- Outer wall on the right of a forest machine's cab; its window is the emergency exit.
- Coordinates (y, z): y rearward from the front axle, z up from the ground.
- It lies on a 60 mm square tube hoop, centreline (305, 1,404), (305, 1,700), (610, 2,930), (1,430, 2,930), (1,690, 1,450), (1,690, 1,136), bent to 200.
- Below: floor top at z 1,136, behind y 1,135; ahead of that a wheel arch, its top through (275, 1,404), (772, 1,404), (1,087, 1,140).
- Pane: 27 mm inside the corners (345, 1,610), (653, 2,875), (1,384, 2,875), (1,543, 1,970), with radii 33, 113, 113 and 43. Its rubber needs 8 mm all round and laps the wall by 15.
- M22 service socket at (1,150, 1,280).
- The hoop takes roll-over loads; branches scrape the wall.
- 40 a year.

Since the hoop carries the roll-over, the wall only has to keep branches out and hold the window. A flat sheet of 4 mm S355 does that, laser-cut in one piece and welded to hoop and floor.

Its edge follows the outside of the tube, with corners of 230 mm, so that the front, roof and rear skins meet it flush. Along the wheel arch it stays 1 mm clear.

The opening is the pane's outline grown by 8 mm, as the rubber asks. It stays at least 35 mm inside the tube, so the 15 mm lip lies flat all round. At mid-height it is about 950 mm wide, and over 1,000 high, enough for an operator in winter clothes.

A 22.5 mm hole takes the socket, which a nut holds from inside.

CAD program (CadQuery, mm):

```python
"""Cab right side, drawn lying flat: X is the brief's y, Y is its z, and the program's Z runs through the sheet."""

import cadquery as cq

Z = cq.Vector(0, 0, 1)


def plate(thick, nodes):
    """Flat plate about z = 0. nodes: its corners (x, y) and rounded corners (x, y, r)."""
    part = (
        cq.Workplane("XY")
        .workplane(offset=-thick / 2)
        .polyline([node[:2] for node in nodes])
        .close()
        .extrude(thick)
    )
    for x, y, *bend in nodes:
        if bend:
            part = part.edges(cq.selectors.NearestToPointSelector((x, y, 0))).fillet(bend[0])
    return part


def beside(path, left):
    """The corners of a path that runs so far to the left of this one."""
    ways = [(cq.Vector(*b[:2]) - cq.Vector(*a[:2])).normalized() for a, b in zip(path, path[1:])]
    shifts = [
        Z.cross(before + after) * (left / (1 + before.dot(after)))
        for before, after in zip(ways[:1] + ways, ways + ways[-1:])
    ]
    return [(node[0] + shift.x, node[1] + shift.y) for node, shift in zip(path, shifts)]


def grown(nodes, by):
    """A clockwise outline with rounded corners, so much larger all round."""
    return tuple((*at, node[2] + by) for at, node in zip(beside(nodes[-1:] + nodes + nodes[:1], by)[1:], nodes))


PANEL_HOLE = 22.5
FLOOR_Z = 1130
FLOOR = 6
SKIN = 4
HOOP = 60
HOOP_BEND = 200
ARCH_Z = 1404
FLOOR_TOP = FLOOR_Z + FLOOR
SKIN_BEND = HOOP_BEND + HOOP / 2
HOOP_PATH = ((305, ARCH_Z), (305, 1700), (610, 2930), (1430, 2930), (1690, 1450), (1690, FLOOR_TOP))
CAB_FRONT = HOOP_PATH[0][0] - HOOP / 2
PANE_LAP = 18
ARCH_PATH = (
    (CAB_FRONT, ARCH_Z - SKIN / 2),
    (771, ARCH_Z - SKIN / 2),
    (1086, FLOOR_TOP + SKIN / 2),
    (1135, FLOOR_TOP + SKIN / 2),
)
SIDE_WINDOW = ((345, 1610, 60), (653, 2875, 140), (1384, 2875, 140), (1543, 1970, 70))
DOOR_WINDOW = grown(SIDE_WINDOW, -45)
SOCKET_AT = (1150, 1280)
EXIT_OPENING = grown(DOOR_WINDOW, PANE_LAP + 8)

_, *corners, foot = beside(HOOP_PATH, HOOP / 2)
arch = beside(ARCH_PATH, SKIN / 2 + 1)
side = (
    *[(*at, SKIN_BEND) for at in corners],
    foot,
    (arch[-1][0] + 1, FLOOR_TOP),
    (arch[-1][0] + 1, arch[-1][1]),
    *arch[2::-1],
)

result = (
    plate(SKIN, side)
    .cut(plate(SKIN, EXIT_OPENING))
    .faces(">Z")
    .workplane(origin=(0, 0, 0))
    .pushPoints([SOCKET_AT])
    .hole(PANEL_HOLE)
)
```
